- Turns the worm of a robot's shoulder from a gear below it. Heights are from the worm's middle, along the shaft.
- Two bushes, 11.97 mm bore once fitted, in blocks from -41 to -31 and from 21 to 31. The upper bush's flange ends at 32.5.
- Worm: 12 mm bore, held by a 3 mm cross pin at -22.
- Gear: a 3 mm web between -50.5 and -47.5, with a 9.04 mm square hole. An M8 washer and lock nut hold it from below.
- Torque: 5 N m at most, both ways, 50 rpm. Thrust goes from the worm straight into its own bearings.
- Open to dust, greased. One a year.

The two bushes and the worm share nearly one bore, so a single 11.94 mm diameter runs from the gear to the top. It has 0.03 mm of play in the bushes and slides through the worm at assembly. The top end stands 0.5 mm past the upper bush's flange.

The shaft is turned from C45, 94.5 mm long. Four flats are milled at the gear, 9 mm across. The square is 2.5 mm long against the web's 3 mm, so the nut clamps the web against the round shoulder instead of bottoming on the shaft. Below it an 11.5 mm stud, 8 mm across, takes the washer and lock nut.

The worm's pin goes through a 3 mm cross hole. At 5 N m each of its two sections carries 5 / 0.012 = 417 N, about 60 MPa if solid.

The part in FreeCAD (millimetres):

```python
"""Shoulder shaft."""

import FreeCAD as App
import Part
from FreeCAD import Vector

BUSH_RUN = 0.06  # play of a journal; its bush closes by 0.03 when it is pressed in
SQUARE = 9  # across the flats that drive the gear
SQUARE_STUD = 11.5  # M8 beyond each square
WHEEL_WIDTH = 15  # of the wheel
GEAR_WEB = 3
GEAR_RECESS = 3
GEAR_WEB_TOP = WHEEL_WIDTH / 2 - GEAR_RECESS
PIN_D = 12
BLOCK_T = 10
BLOCK_Z = (-31, 21)
WORM_PIN_Z, WORM_PIN_D = -22, 3
GEAR_Z = {"Shoulder": -52, "Elbow": -80}


def shaft_square(joint):
    """From where to where the open gear's square lies on a worm shaft."""
    top = GEAR_Z[joint] + GEAR_WEB_TOP
    return top - GEAR_WEB + 0.5, top


def half_section(low):
    start, end = low - SQUARE_STUD, BLOCK_Z[1] + BLOCK_T + 2
    stud_r, r = 8 / 2, (PIN_D - BUSH_RUN) / 2
    edge = 0.6  # lead-in chamfer on every outer corner
    points = [
        (0, start),
        (stud_r - edge, start),
        (stud_r, start + edge),
        (stud_r, low),
        (r - edge, low),
        (r, low + edge),
        (r, end - edge),
        (r - edge, end),
        (0, end),
        (0, start),
    ]
    return Part.Face(Part.makePolygon([Vector(x, 0, z) for x, z in points]))


def flats(across, z, height):
    """What is milled away to leave four flats."""
    around = Part.makeBox(40, 30, height, Vector(-20, -15, z))
    square = Part.makeBox(across, across, height, Vector(-across / 2, -across / 2, z))
    return around.cut(square)


joint = "Shoulder"

low, top = shaft_square(joint)
shaft = half_section(low).revolve(Vector(0, 0, 0), Vector(0, 0, 1), 360)
shaft = shaft.cut(flats(SQUARE, low, top - low))
shaft = shaft.cut(Part.makeCylinder(WORM_PIN_D / 2, 2 * PIN_D, Vector(-PIN_D, 0, WORM_PIN_Z), Vector(1, 0, 0)))

result = shaft
Part.show(result)
```
